Please design the cover for the bearing eyes of a robot's levelling rods. It keeps dust out and grease in, and it holds the outer bearing ring in place. Four go on each robot, so 2,400 a year.

Take the cover's seat as z = 0, outward positive. A shim of about 0.5 lies between it and the eye, and is peeled until the bearings are preloaded.
- The eye is 92 across, with a 55 bore and four M5 threads on a 70 circle at 45°, 12 deep.
- The bearing's outer ring, 55 across, ends at z = -12.5. It pushes outward with about 3 kN.
- A turning shaft nut of 38 reaches z = -5.5, and the pin's end z = -3.5.

Grease must go in through the middle from an M8 nipple, and nothing should stand out to catch a sleeve or a cable.

The cover is round and works as a stop, so it is turned from C45, then drilled, tumbled and blackened.

A spigot of 54.8 reaches down 12.5 and presses on the bearing's outer ring. Its length is held within 0.05, so that the shim can take up the rest. It is bored to 48, which leaves 5 mm round the 38 nut. The hollow ends at z = 0, 3.5 clear of the pin.

The flange is 84 across and 8 thick. The M5 heads are sunk 5, with 3 mm left under them; 3 kN over four screws is 750 N each. In the middle a well of 17.5, 3 deep, lets a flush nipple lie level with the face.

CAD program (build123d, mm):

```python
"""Rod cap."""

import math
from types import SimpleNamespace as Sizes
from build123d import *

SHOULDER_HEIGHT = 1620
FLANGE_DROP = 160
PEDESTAL_YAW = 37
LEAD_IN = 1
PRESS, JOURNAL_PRESS, TURNED_PRESS, JOURNAL_SLIP, SLIP, SPIGOT_PLAY = 0.05, 0.025, 0.08, 0.02, 0.04, 0.2  # on the shaft's diameter
SEAT_PRESS = 0.04  # P7 for a bearing that stands on a shoulder; a cup that a shim sets slides in H7
SHIM = 0.5
NIPPLE, NIPPLE_WELL, NIPPLE_SUNK = 8, 17.5, 3  # grease nipples; those of the caps lie flush
CLEARANCE = {3: 3.4, 4: 4.5, 5: 5.5, 6: 6.6, 8: 9, 10: 11, 12: 13.5, 16: 17.5, 20: 22}
COUNTERBORE = {5: 9.5, 6: 11, 8: 14.5, 10: 17.5, 12: 20, 16: 26}


def polar(radius, angle, centre=(0, 0)):
    return (centre[0] + radius * math.cos(math.radians(angle)), centre[1] + radius * math.sin(math.radians(angle)))


def ring(count, size, circle, start=0, thread=0):
    """A ring of screws: how many, their size, the pitch circle, the first one's angle, and how deep they are tapped."""
    return Sizes(count=count, size=size, circle=circle, start=start, thread=thread)


def spots(bolts, centre=(0, 0)):
    return [polar(bolts.circle / 2, bolts.start + 360 * k / bolts.count, centre) for k in range(bolts.count)]


def root(diameter, z, radius):
    """In a turned profile: a filleted inside corner."""
    return (diameter, z, radius, "fillet")


MAIN_MOTOR = Sizes(square=174, flange=18, length=255, cap=55, pilot=114.3, shaft=35, shaft_length=79, key=(10, 3), draw=10,
                   rotor=104, stack=(45, 190), bolts=ring(4, 12, 200, 45, 22), socket=40)
WRIST_MOTOR = Sizes(square=130, flange=12, length=140, cap=42, pilot=110, shaft=24, shaft_length=50, key=(8, 3), draw=8,
                    rotor=74, stack=(32, 96), bolts=ring(4, 8, 145, 45, 17), socket=17)
WAIST = Sizes(carrier=330, bore=104, pilot=380, flange=440, flange_from=19, flange_to=79, sunk=13, top=96, sleeve=150, sleeve_top=116, spigot=114, ratio=51,
              case_bolts=ring(16, 12, 412, 11.25, 21), output_bolts=ring(12, 16, 280, 15, 30), gear_bolts=ring(6, 8, 133, 0, 18),
              module=2.5, pinion=42, wheel=114, width=28, recess=15, motor=MAIN_MOTOR, motor_angle=78, tube=100, tube_seat=104, tube_bore=90, seal=125, face_seals=(245,), cranks=ring(3, 12, 200), outlet=200)
HAND = Sizes(carrier=174, bore=63, pilot=192, flange=228, flange_from=7, flange_to=45, sunk=11, top=60, sleeve=100, sleeve_top=73, spigot=72, ratio=36,
             case_bolts=ring(12, 8, 210, 0, 15), output_bolts=ring(12, 8, 154, 15, 20), gear_bolts=ring(6, 6, 88, 0, 14),
             module=2, pinion=52, wheel=90, width=18, recess=12, motor=WRIST_MOTOR, motor_angle=75, tube=60, tube_seat=62, tube_bore=50, face_seals=(100,), cranks=ring(3, 12, 126), outlet=87)
for stage in (WAIST, HAND):
    stage.motor_at = polar(stage.module * (stage.pinion + stage.wheel) / 2, stage.motor_angle)
    stage.pinion_length = stage.recess + stage.motor.shaft_length - 8
    stage.motor_face = stage.sleeve_top + stage.recess + stage.motor.shaft_length
PILOT_DEPTH = 6  # recess that takes a reducer's carrier
LINK_PIVOT = Sizes(shaft=40, outer=68, width=19, land=50, seal=8, seal_seat=65, step=0, tongue=35, ear_in=39, bearing=57, ear=86, cap=98, cap_thick=9, bolts=ring(4, 5, 83, 45, 11))
WRIST_PIVOT = Sizes(shaft=70, outer=100, width=20, land=80, seal=8, seal_seat=95, step=45, tongue=120, ear_in=125, bearing=172, ear=205, cap=145, cap_thick=12, bolts=ring(6, 6, 124, 0, 14), bore=50)
ELBOW_PIVOT = Sizes(shaft=90, outer=125, width=23, land=100, seal=12, seal_seat=120, step=45, tongue=85, ear_in=90, bearing=130, ear=166, cap=170, cap_thick=12, bolts=ring(6, 6, 148, 0, 14), bore=66)
for pivot in (LINK_PIVOT, WRIST_PIVOT, ELBOW_PIVOT):
    pivot.near_seat, pivot.far_seat, pivot.seal_floor = pivot.shaft + 2, pivot.shaft + 4, pivot.bearing - 4 - pivot.seal
ELBOW_SEAL = 115
ELBOW_THREAD = 85
ELBOW_THREAD_LENGTH = 21
ELBOW_SEAT = ELBOW_PIVOT.outer - SEAT_PRESS
ROD_PIVOT = Sizes(shaft=30, outer=55, width=17, land=38, seal=7, seal_seat=50, ear_in=3, bearing=13, ear=59, cap=84, cap_thick=8, bolts=ring(4, 5, 70, 45, 12),
                  flange=62, pilot=8, relief=12, stud=24, stud_end=43, thread=25, nut=(38, 7), eye=46)
for pivot, rows in ((LINK_PIVOT, 1), (WRIST_PIVOT, 1), (ELBOW_PIVOT, 1), (ROD_PIVOT, 2)):
    pivot.cup = pivot.bearing + rows * pivot.width
    pivot.cap_bore = round(pivot.outer - 0.29 * (pivot.outer - pivot.shaft))
ROD_MIDDLE = ROD_PIVOT.bearing + ROD_PIVOT.width
BALANCER_SIDE = -306
CAN = 270
CAN_FOOT = -852
BALANCER_EYE = 200
EYE_HALF = 22
BALANCER_FACE = -282
ANCHOR = Sizes(seat=50, deep=64, end=66, collar=64, collar_thick=9, neck=36, boss=90, keeper=12, keeper_thread=24)
CAN_BORE = 258.4
LID = Sizes(rim=8, plate=20, screws=21, spigot=34, bush=39, vent=(32, 0))
SPRINGS = {"Outer": Sizes(wire=23, outer=252, coils=11.25, hand="right", foot=0, top=0),
           "Inner": Sizes(wire=18, outer=194, coils=15, hand="left", foot=LID.spigot - LID.plate, top=14),
           "Core": Sizes(wire=14, outer=150, coils=19.5, hand="right", foot=LID.spigot - LID.plate, top=24)}
SPRING_FITTED = 662
SPRING_FOOT = CAN_FOOT + LID.spigot
SPRING_PLAY = 3
for spring in SPRINGS.values():
    spring.fitted, spring.spigot = SPRING_FITTED + spring.foot - spring.top, spring.outer - 2 * spring.wire - SPRING_PLAY
SPRING_GUIDE = Sizes(outer=118, bore=90, length=300, bolts=ring(3, 6, 104, 60, 24))  # it centres the slender core spring and keeps it from buckling
PISTON = Sizes(outer=257, thick=20, spigot_high=32, well=100, nut=-8, groove=255.3, band=(5, 15), vents=ring(4, 10, 76), level=SPRING_FOOT + SPRING_FITTED)
PULL_ROD = Sizes(shaft=35, thread=30, top=PISTON.level + PISTON.nut + 34, neck=PISTON.level - PISTON.spigot_high, shoulder=CAN_FOOT + 3, end=-912)
ROD_END = Sizes(ball=40.7, wide=22, eye=73, thick=19, shank=37, length=110, flats=41)  # ISO 12240-4 series E, size 30
EYE_BEARING = Sizes(shaft=ELBOW_PIVOT.shaft, outer=ELBOW_PIVOT.outer, width=18)
FLOOR_THICK = 25
PEDESTAL_HEIGHT = 1110
BASE_FLOOR = 36
RAIL = Sizes(radius=278, angle=90 - PEDESTAL_YAW, length=510, wide=110, high=40, travel=62, play=1, corner=11, screw=12, thread=26, sunk=13, screws=[(x, y) for x in (-200, -60, 60, 200) for y in (-42, 42)])
STOP_PIN = Sizes(shaft=40, high=75, length=100, wide=42, body=42, foot=56, foot_thick=11)
CRUSH_CUP = Sizes(outer=35, bore=28, length=115, base=10, level=23, screw=8, mouth=RAIL.travel + STOP_PIN.length / 2)
WAIST_HEIGHT = FLOOR_THICK + PEDESTAL_HEIGHT + BASE_FLOOR  # output face of the J1 reducer
WAIST_LEVEL = WAIST_HEIGHT - SHOULDER_HEIGHT
DOME_TOP = -275
PLATE_BEARING = ELBOW_PIVOT.bearing + ELBOW_PIVOT.width + ELBOW_PIVOT.bearing - ELBOW_PIVOT.tongue
PLATE_RIB = 10
PLATE_CUPS = (PLATE_BEARING + ELBOW_PIVOT.width, PLATE_BEARING + ELBOW_PIVOT.width + PLATE_RIB)
PLATE_NUT = PLATE_CUPS[1] + ELBOW_PIVOT.width
LEVER_FACE = 136
FRONT_HOST = LEVER_FACE + 2 * ROD_MIDDLE
PLATE_PIN = Sizes(seat=45, face=250)
FLANGE_THICK, FLANGE = 23, 190
WRIST_TOP = -24
TOOL_RECESS = 80
ADAPTER = 160
ADAPTER_HIGH = 145


def near(x, y, z):
    """A face that looks along +Z."""
    return Plane((x, y, z), (1, 0, 0), (0, 0, 1))


def revolved(profile):
    """A solid of revolution about Z from (diameter, z), (diameter, z, chamfer) and filleted corners."""
    with BuildPart() as body:
        with BuildSketch(Plane.XZ) as section:
            with BuildLine():
                Polyline(*chamfered([p[:2] if len(p) > 3 else p for p in profile]), close=True)
            make_face()
            for diameter, z, radius, _ in (p for p in profile if len(p) > 3):
                fillet(section.vertices().sort_by_distance((diameter / 2, z, 0))[0], radius)
        revolve(axis=Axis.Z)
    return body.part


def chamfered(profile):
    """The (radius, z) points of a turned profile."""
    corners, points = [Vector(p[0] / 2, p[1]) for p in profile], []
    for k, corner in enumerate(corners):
        sides = (corners[k - 1], corners[(k + 1) % len(corners)])
        points += [corner + (side - corner).normalized() * profile[k][2] for side in sides] if len(profile[k]) > 2 else [corner]
    return [(p.X, p.Y) for p in points]


def rod(plane, diameter, z0, z1):
    return Solid.make_cylinder(diameter / 2, z1 - z0, plane.offset(z0))


def cut(*tools):
    add(list(tools), mode=Mode.SUBTRACT)


def drilled(plane, points, diameter, depth, over=0):
    cut(*(plane.location * Pos(*p) * rod(Plane.XY, diameter, -depth, over) for p in points))


def counterbored(plane, bolts, sunk, depth):
    drilled(plane, spots(bolts), CLEARANCE[bolts.size], depth)
    drilled(plane, spots(bolts), COUNTERBORE[bolts.size], sunk, over=1)


def sleeve(inside, outside, z0, z1, chamfer=0.5):
    return [(inside, z0, chamfer), (outside, z0, chamfer), (outside, z1, chamfer), (inside, z1, chamfer)]


def spacer_profile(pivot):
    return sleeve(pivot.shaft + 0.1, pivot.land, 0, pivot.bearing - pivot.tongue)


def cap_profile(pivot, recess=None):
    """A cap stands on its shim at z = 0, and its spigot reaches down to the bearing's cup. Without a recess it is an open ring."""
    inside, spigot, top, reach = pivot.cap_bore, pivot.outer - SPIGOT_PLAY, pivot.cap_thick, pivot.ear + SHIM - pivot.cup
    edge = [(inside, -reach, 0.5), (spigot, -reach, 0.8), (spigot, 0), (pivot.cap, 0, 0.5), (pivot.cap, top, 1.5)]
    return edge + ([(inside, top, 0.5)] if recess is None else [(0, top), (0, recess), (inside, recess)])


def shaft_seats(pivot, end):
    """The outside of a pivot's shaft between its journals' ends: the collar, which is the far seal's land, and the two seats in the tongue."""
    journal, far_seat, near_seat = pivot.shaft + JOURNAL_PRESS, pivot.far_seat + PRESS, pivot.near_seat + PRESS
    return [(journal, -end[0], *end[1:]), (journal, -pivot.bearing), (pivot.land, -pivot.bearing, 1), (pivot.land, -pivot.tongue), (far_seat, -pivot.tongue), (far_seat, -pivot.step, 0.4),
            (near_seat, -pivot.step), (near_seat, pivot.tongue - 1, 0.4), (journal, pivot.tongue - 1), (journal, *end)]


def lid_profile(hole):
    """An end of the balancer; its outer face lies at z = 0."""
    spigot, recess, lead = CAN_BORE - SPIGOT_PLAY, SPRINGS["Inner"].outer + SPRING_PLAY, (0.8,) if hole else ()
    return [(hole, 0, *lead), (CAN, 0, 4), (CAN, LID.rim), (spigot, LID.rim), (spigot, LID.spigot, 1), (recess, LID.spigot, 1), (recess, LID.plate), (hole, LID.plate)]


def tube_profile(stage, seat_length, length):
    """Only the foot is a press fit; the seal's land passes that bore without touching."""
    seat, collar = stage.tube_seat + TURNED_PRESS, stage.tube_seat + 6
    return [(stage.tube_bore, -3, 1.5), (collar, -3, 0.5), (collar, 0), (seat, 0), (seat, seat_length, 0.4), (stage.tube, seat_length), (stage.tube, length, 1.5), (stage.tube_bore, length, 1.5)]


ELBOW_SHAFT_FROM, ELBOW_SHAFT_TO, ELBOW_SLIDE = BALANCER_SIDE - EYE_BEARING.width / 2 + 4, PLATE_NUT - 4, ELBOW_PIVOT.shaft - JOURNAL_SLIP
ELBOW_ENDS = (ELBOW_SHAFT_FROM - ELBOW_THREAD_LENGTH, ELBOW_SHAFT_TO + ELBOW_THREAD_LENGTH)
ROD_NUT_SEAT, ANCHOR_NUT_SEAT = ROD_PIVOT.bearing + 2 * ROD_PIVOT.width, BALANCER_FACE - BALANCER_SIDE + ROD_END.wide / 2
LINK_PIN_END, WRIST_SHAFT_END = LINK_PIVOT.cup + 2, WRIST_PIVOT.cup + 2
SPRING_STEPS = [corner for spring, low in zip(SPRINGS.values(), (SPRINGS["Inner"].top, SPRINGS["Core"].top, PISTON.spigot_high)) for corner in ((spring.spigot, -spring.top), (spring.spigot, -low, 1))]
PLATE_PIN_HEAD = FRONT_HOST - PLATE_PIN.face


def pin_journal(shoulder, nut):
    """The journal of a rod pin or the anchor pin, and the thread of its nut."""
    journal = ROD_PIVOT.shaft + 0.01
    return [root(journal, shoulder, 0.8), (journal, nut - 3, 0.8), (ROD_PIVOT.thread, nut - 3), (ROD_PIVOT.thread, nut + 9, 1), (0, nut + 9)]


PROFILES = {
    "link pin": [(0, -LINK_PIN_END), *shaft_seats(LINK_PIVOT, (LINK_PIN_END, 1.5)), (0, LINK_PIN_END)],
    "wrist shaft": [(WRIST_PIVOT.bore, -WRIST_SHAFT_END, 1.5), *shaft_seats(WRIST_PIVOT, (WRIST_SHAFT_END, 1.5)), (WRIST_PIVOT.bore, WRIST_SHAFT_END, 1.5)],
    "elbow shaft": [(ELBOW_PIVOT.bore, ELBOW_ENDS[0], 1.5), (ELBOW_THREAD, ELBOW_ENDS[0], 1.5), (ELBOW_THREAD, ELBOW_SHAFT_FROM), (ELBOW_SLIDE, ELBOW_SHAFT_FROM, 1), (ELBOW_SLIDE, -ELBOW_PIVOT.cup),
                    *shaft_seats(ELBOW_PIVOT, (ELBOW_PIVOT.cup,)), (ELBOW_SLIDE, ELBOW_PIVOT.cup), (ELBOW_SLIDE, ELBOW_SHAFT_TO, 1), (ELBOW_THREAD, ELBOW_SHAFT_TO),
                    (ELBOW_THREAD, ELBOW_ENDS[1], 1.5), (ELBOW_PIVOT.bore, ELBOW_ENDS[1], 1.5)],
    "rod pin": [(0, -ROD_PIVOT.stud_end), (ROD_PIVOT.stud, -ROD_PIVOT.stud_end, 1.5), (ROD_PIVOT.stud, -ROD_PIVOT.pilot), (ROD_PIVOT.flange - SLIP, -ROD_PIVOT.pilot, 0.8), (ROD_PIVOT.flange - SLIP, 0, 0.5),
                root(ROD_PIVOT.land, 0, 2), (ROD_PIVOT.land, ROD_PIVOT.bearing, 0.8), *pin_journal(ROD_PIVOT.bearing, ROD_NUT_SEAT)],
    "anchor pin": [(0, -ANCHOR.end), (ANCHOR.seat + TURNED_PRESS, -ANCHOR.end, 1.5), root(ANCHOR.seat + TURNED_PRESS, 0, 0.8), (ANCHOR.collar, 0, 0.5), (ANCHOR.collar, ANCHOR.collar_thick, 1),
                   root(ANCHOR.neck, ANCHOR.collar_thick, 2), (ANCHOR.neck, ANCHOR_NUT_SEAT - ROD_END.wide), *pin_journal(ANCHOR_NUT_SEAT - ROD_END.wide, ANCHOR_NUT_SEAT)],
    "plate pin": [(0, PLATE_PIN_HEAD - ROD_PIVOT.cap_thick), (ROD_PIVOT.cap, PLATE_PIN_HEAD - ROD_PIVOT.cap_thick, 1.5), (ROD_PIVOT.cap, PLATE_PIN_HEAD, 0.5), (PLATE_PIN.seat + PRESS, PLATE_PIN_HEAD),
                  (PLATE_PIN.seat + PRESS, 0, 1), root(ROD_PIVOT.land, 0, 2), (ROD_PIVOT.land, ROD_PIVOT.bearing, 0.8), *pin_journal(ROD_PIVOT.bearing, ROD_NUT_SEAT)],
    "crush cup": [(0, 0), (CRUSH_CUP.outer, 0, 1), (CRUSH_CUP.outer, CRUSH_CUP.length, 2), (CRUSH_CUP.bore, CRUSH_CUP.length), (CRUSH_CUP.bore, CRUSH_CUP.base), (0, CRUSH_CUP.base)],  # the chamfer starts the first fold
    "spring guide": [(SPRING_GUIDE.bore, 0, 0.5), (SPRING_GUIDE.outer, 0, 0.5), (SPRING_GUIDE.outer, SPRING_GUIDE.length, 10), (SPRING_GUIDE.bore, SPRING_GUIDE.length, 0.5)],
    "link spacer": spacer_profile(LINK_PIVOT),
    "wrist spacer": spacer_profile(WRIST_PIVOT),
    "elbow spacer": spacer_profile(ELBOW_PIVOT),
    "balancer spacer": sleeve(ELBOW_PIVOT.shaft + 0.1, ELBOW_PIVOT.land, 0, -BALANCER_SIDE - EYE_BEARING.width / 2 - ELBOW_PIVOT.cup),
    "balancer head": lid_profile(0),
    "balancer foot": lid_profile(LID.bush),
    "balancer eye": [(ELBOW_SEAL, -EYE_HALF, 1), (BALANCER_EYE, -EYE_HALF, 3), (BALANCER_EYE, EYE_HALF, 3), (ELBOW_SEAT, EYE_HALF, LEAD_IN),
                     (ELBOW_SEAT, -EYE_BEARING.width / 2), (ELBOW_SEAL, -EYE_BEARING.width / 2)],
    "balancer piston": [(PULL_ROD.thread + 0.1, -PISTON.spigot_high, 0.5), *SPRING_STEPS[::-1],
                        (PISTON.outer, 0, 0.5), (PISTON.outer, PISTON.thick, 1), (PISTON.well, PISTON.thick, 1), (PISTON.well, PISTON.nut), (PULL_ROD.thread + 0.1, PISTON.nut)],
    "pull rod": [(0, PULL_ROD.end), (PULL_ROD.thread, PULL_ROD.end, 1.5), (PULL_ROD.thread, PULL_ROD.shoulder), (PULL_ROD.shaft, PULL_ROD.shoulder, 1), (PULL_ROD.shaft, PULL_ROD.neck, 0.5),
                 (PULL_ROD.thread, PULL_ROD.neck), (PULL_ROD.thread, PULL_ROD.top, 1.5), (0, PULL_ROD.top)],
    "rod cap": cap_profile(ROD_PIVOT, 0),
    "link cap": cap_profile(LINK_PIVOT, -4),
    "wrist cap": cap_profile(WRIST_PIVOT, -4),
    "elbow seal ring": cap_profile(ELBOW_PIVOT),
    "waist tube": tube_profile(WAIST, 34, DOME_TOP - 2 - WAIST_LEVEL + BASE_FLOOR + PILOT_DEPTH),
    "hand tube": tube_profile(HAND, FLANGE_THICK - 11.5, WRIST_TOP + 3 + FLANGE_DROP - 11),
    "tool flange": [(HAND.tube_seat, 11, 0.5), (TOOL_RECESS, 11), (TOOL_RECESS, 0, 1), (FLANGE, 0, 1.5), (FLANGE, FLANGE_THICK + 4, 1), (HAND.carrier, FLANGE_THICK + 4, 0.8), (HAND.carrier, FLANGE_THICK), (HAND.tube_seat, FLANGE_THICK, 0.5)],
    "tool adapter": [(60, -ADAPTER_HIGH - 5, 1), (TOOL_RECESS - 0.4, -ADAPTER_HIGH - 5, 1), (TOOL_RECESS - 0.4, -ADAPTER_HIGH), (ADAPTER, -ADAPTER_HIGH, 1), (ADAPTER, 0, 1), (TOOL_RECESS - SLIP, 0), (TOOL_RECESS - SLIP, 6, 1), (60, 6, 1)],
}
for name, stage in (("waist", WAIST), ("hand", HAND)):
    tip, hub, nose, washer = stage.module * (stage.pinion + 2), stage.motor.shaft + 24, stage.motor.shaft + 9, stage.motor.shaft + 14  # the nose bears on the rotor's shoulder
    PROFILES[name + " pinion"] = [(washer, 0, 0.5), (tip, 0, 0.5), (tip, stage.width + 4, 0.5), (hub, stage.width + 4), (hub, stage.pinion_length - 1.5, 0.5),
                                  (nose, stage.pinion_length - 1.5), (nose, stage.pinion_length), (stage.motor.shaft, stage.pinion_length, 1), (stage.motor.shaft, stage.recess - 1), (washer, stage.recess - 1)]
    PROFILES[name + " wheel"] = sleeve(stage.spigot, stage.module * (stage.wheel + 2), 0, stage.width, 0.3)
name = "rod cap"
pivot = ROD_PIVOT
nipple = True

top = near(0, 0, pivot.cap_thick)
with BuildPart() as cover:
    add(revolved(PROFILES[name]))
    counterbored(top, pivot.bolts, pivot.bolts.size, pivot.cap_thick)
    if nipple:
        drilled(top, [(0, 0)], NIPPLE_WELL, NIPPLE_SUNK)
        drilled(top, [(0, 0)], NIPPLE, 2 * pivot.cap_thick)

result = cover.part
```
